Fitters sling a 50 kg actuator by an eye bolt on top of its oil reservoir, with a second sling at the far end. Assume this eye may take the whole weight for a moment.

The eye bolt is M10, with a 17 mm shank and a 25 mm collar that must bear flat. The reservoir is a mild steel tube, 101.6 mm outside and 4.8 mm thick, with a 16 mm hole at the top. It holds oil, and none may creep out past the bolt, even with the bolt removed. Inside, you can go down 40 mm from the tube's surface before you get near a turning shaft. We need 300 a year.

The load is small: 50 kg is 490 N, or 8 MPa on an M10 thread. Depth of thread and tightness shape the part.

The tube's wall is far too thin for a 17 mm shank, so the boss reaches inward. It is turned from S235 to suit the tube and welded round its collar. A 15.8 mm spigot, 24 mm long, fits the 16 mm hole and stays well short of the shaft.

The hole is blind. It is tapped 20 mm deep and drilled to 24 mm in a boss 29 mm high, which leaves about 3.5 mm of solid metal below the drill's point. Oil can't reach the thread whether the bolt is in or out.

The head is 25 mm across and 5 mm high. Its chamfer leaves a 24 mm flat that carries the eye bolt's collar clear of the curved tube. Drilling and tapping follow the welding.

The part in build123d (millimetres):

```python
"""Eye boss."""

import math
from collections import namedtuple
from build123d import *

Cut = namedtuple("Cut", "kind d depth pitch", defaults=[0, 0])  # drill, flat, ream, bore, tap, sink or lead
Hole = namedtuple("Hole", "at way cuts")  # the mouth, the way into the metal, the cuts from wide to narrow
DOWN = (0, 0, -1)
DRILL_POINT, LEAD_ANGLE = 140, 60  # included angles; an O-ring enters its bore over the second
COARSE = {4: 0.7, 5: 0.8, 6: 1, 8: 1.25, 10: 1.5, 12: 1.75}
TAP_DRILL = {4: 3.3, 5: 4.2, 6: 5, 8: 6.8, 10: 8.5}


def tapped(d, depth, drilled, pitch=None):
    return [Cut("tap", d, depth, pitch or COARSE[d]), Cut("drill", d - pitch if pitch else TAP_DRILL[d], drilled)]


def stepped(start, *steps, edge=0.5, inside=False):
    """Corners (d, z) of a run of diameters, each given as (d, end); the corners that stand out are chamfered."""
    way, corners = (1 if inside else -1), []
    for k, (d, end) in enumerate(steps):
        drops = [way * (steps[n][0] - d) / 2 if 0 <= n < len(steps) else edge for n in (k - 1, k + 1)]
        first, last = (max(drop, 0) if drop < 1.3 * edge else edge for drop in drops)  # a low step is all chamfer
        for corner in ((d + 2 * way * first, start), (d, start + first), (d, end - last), (d + 2 * way * last, end)):
            if not corners or math.dist(corner, corners[-1]) > 1e-6:
                corners.append(corner)
        start = end
    return corners


def section(outside, bore=None):
    """Half the section of a round piece, to revolve about z."""
    bore = bore or [(0, outside[0][1]), (0, outside[-1][1])]
    return Face(Wire.make_polygon([(d / 2, 0, z) for d, z in outside + bore[::-1]]))


def drillings(holes):
    """What the tools take out of each hole; threads are plain, at the major diameter."""
    solids, cones = [], ("sink", "lead")
    for hole in holes:
        corners, z = [], 0 if hole.cuts[0].kind in cones else -1
        for cut, inner in zip(hole.cuts, [c.d for c in hole.cuts[1:]] + [0]):
            angle = {"sink": 90, "lead": LEAD_ANGLE, "drill": DRILL_POINT}.get(cut.kind)
            corners.append((cut.d, z))
            if cut.kind not in cones:
                z = cut.depth
                corners.append((cut.d, z))
            if angle:
                z += (cut.d - inner) / 2 / math.tan(math.radians(angle / 2))
        outline = Face(Wire.make_polygon([(0, 0, corners[0][1])] + [(d / 2, 0, depth) for d, depth in corners] + [(0, 0, z)]))
        solids.append(Solid.revolve(outline, 360, Axis.Z).moved(Location(Plane(hole.at, z_dir=hole.way)) * Rot(Z=37)))
    return solids


BOSS_SPIGOT = 15.8
EYE_BOSS_H = 5
EYE_BOSS_OUTSIDE = stepped(-24, (BOSS_SPIGOT, 0), (25, EYE_BOSS_H))
EYE_BOSS_HOLES = [Hole((0, 0, EYE_BOSS_H), DOWN, tapped(10, 20, 24))]  # blind, so that no oil follows the thread

with BuildPart() as boss:
    revolve(section(EYE_BOSS_OUTSIDE), axis=Axis.Z)
    add(drillings(EYE_BOSS_HOLES), mode=Mode.SUBTRACT)

result = boss.part
```
